Needed: 10,000 a year of a small pinion that carries its own driving wheel and turns on a fixed pin inside a servo. Heights are from the top of the boss that holds the pin.

- Pin: 1.5 mm h6, hardened, greased.
- The driving wheel has a plain 3.0 mm bore from 0.15 to 2.35 mm. It must turn with the pinion without slipping.
- The driven wheel is 6.6 mm away: 32 teeth, module 0.3, 25° pressure angle, profile shift −0.35, with teeth from 2.80 to 4.60 mm. It is lowered into mesh from above.
- A fixed bush sits over the pin at 4.75 mm, and the gear needs a little end play.
- 44 mN·m at stall, about 1,270 rpm, reversing all the time. Stripped teeth are the fault to avoid.

Tooth load is 44 / 1.8 = 24 N at stall, on a pinion that also has to be a bearing. Hardened 42CrMo4 serves both. The axis distance leaves 12 teeth, shifted by +0.35, and 0.76 mm of steel remains between their roots and the bore.

Below the teeth stands a spigot 2.30 mm long. Knurled to 3.01 mm, it bites into the wheel's 3.0 mm bore. The teeth are 2.25 mm long, so the whole gear measures 4.55 mm and keeps 0.2 mm of end play between boss and bush.

The bore is 1.53 mm and runs the full length, which keeps the gear from tilting on its pin. The extra 0.03 mm leaves room for grease and for what hardening and pressing take away. It has a lead-in at both ends. The upper tooth ends are chamfered by 0.3 mm, so the next wheel drops into mesh.

The model, in CadQuery:

```python
"""Second pinion, standing on its spigot: z = 0 is the gear's lower end, 0.05 mm above the top of the boss.

OUTER_BOSS_TOP, WHEEL_2_Z and PINION_2_Z are heights from the servo's underside.
"""

from math import acos, cos, pi, radians, sin, tan
import cadquery as cq

LEAD_IN = 0.3
OUTER_BOSS_TOP = 21.9


class Gear:
    def __init__(
        self,
        module,
        teeth,
        shift,
        topping=0.0,  # taken off the tip diameter, to leave a land on small pinions
        backlash=0.01,  # taken off each tooth's thickness
        angle=20,
    ):
        self.module = module
        self.teeth = teeth
        self.shift = shift
        self.backlash = backlash
        self.angle = angle
        self.pitch_d = module * teeth
        self.tip_d = module * (teeth + 2 + 2 * shift) - topping
        self.root_d = module * (teeth - 2.5 + 2 * shift)


PINION_2 = Gear(0.3, 12, 0.35, topping=0.04, angle=25)
PIN_BORE = 1.53
END_PLAY = 0.05
HUB_PRESS = 0.01
BREAK, CHAMFER, FLARE = 0.1, 0.15, 30  # broken edges, the ends of small shafts, and the angle of a small bore's lead-in
WHEEL_2_Z = 20.3
WHEEL_2_BORE = 3.0
WHEEL_2_H = 3.95
PINION_2_Z, PINION_2_W = OUTER_BOSS_TOP + END_PLAY, 2.25
SPIGOT_2_L = WHEEL_2_Z + WHEEL_2_H - PINION_2_Z


def polar(radius, angle):
    return radius * cos(angle), radius * sin(angle)


def tooth_outline(gear, z):
    """Involute teeth with rounded roots, the first on +X, drawn at height z."""
    base = gear.pitch_d / 2 * cos(radians(gear.angle))
    root, tip = gear.root_d / 2, gear.tip_d / 2
    foot = root + gear.module / 4
    thickness = gear.module * (pi / 2 + 2 * gear.shift * tan(radians(gear.angle))) - gear.backlash

    def involute(radius):
        return tan(acos(base / radius)) - acos(base / radius)

    def half(radius):
        return thickness / gear.pitch_d + involute(gear.pitch_d / 2) - involute(max(radius, base))

    start, step = max(foot, base), 2 * pi / gear.teeth
    middle = (start + tip) / 2
    outline = cq.Workplane("XY", origin=(0, 0, z)).moveTo(*polar(foot, -half(foot)))
    for k in range(gear.teeth):
        a = k * step
        if foot < base:
            outline = outline.lineTo(*polar(base, a - half(base)))
        outline = (
            outline.threePointArc(polar(middle, a - half(middle)), polar(tip, a - half(tip)))
            .threePointArc(polar(tip, a), polar(tip, a + half(tip)))
            .threePointArc(polar(middle, a + half(middle)), polar(start, a + half(start)))
        )
        if foot < base:
            outline = outline.lineTo(*polar(foot, a + half(foot)))
        outline = outline.threePointArc(polar(root, a + step / 2), polar(foot, a + step - half(foot)))
    return outline.close()


def turned(points):
    """A round piece, from the (radius, height) corners of its half section."""
    return cq.Workplane("XZ").polyline(points).close().revolve(360, (0, 0, 0), (0, 1, 0))


def mouth_d(d, lead_in=LEAD_IN, angle=FLARE):
    return d + 2 * lead_in * tan(radians(angle))


def bore(d, z0, z1):
    """The cutter for a through bore with a lead-in at both ends."""
    r, rim = d / 2, mouth_d(d) / 2
    return turned([(0, z0), (rim, z0), (r, z0 + LEAD_IN), (r, z1 - LEAD_IN), (rim, z1), (0, z1)])


def end_chamfer(d, top):
    """The cutter that chamfers the upper ends of teeth of tip diameter d, so that they slide into mesh."""
    return turned([(d / 2 - LEAD_IN, top), (d / 2 + BREAK, top), (d / 2 + BREAK, top - LEAD_IN - BREAK)])


gear = PINION_2
width = PINION_2_W
wheel_bore = WHEEL_2_BORE
spigot = SPIGOT_2_L

r = (wheel_bore + HUB_PRESS) / 2
pinion = (
    turned([(0, 0), (r - BREAK / 2, 0), (r, CHAMFER), (r, spigot), (0, spigot)])
    .union(tooth_outline(gear, spigot).extrude(width))
    .cut(end_chamfer(gear.tip_d, spigot + width))
    .cut(bore(PIN_BORE, 0, spigot + width))
)

result = pinion
```
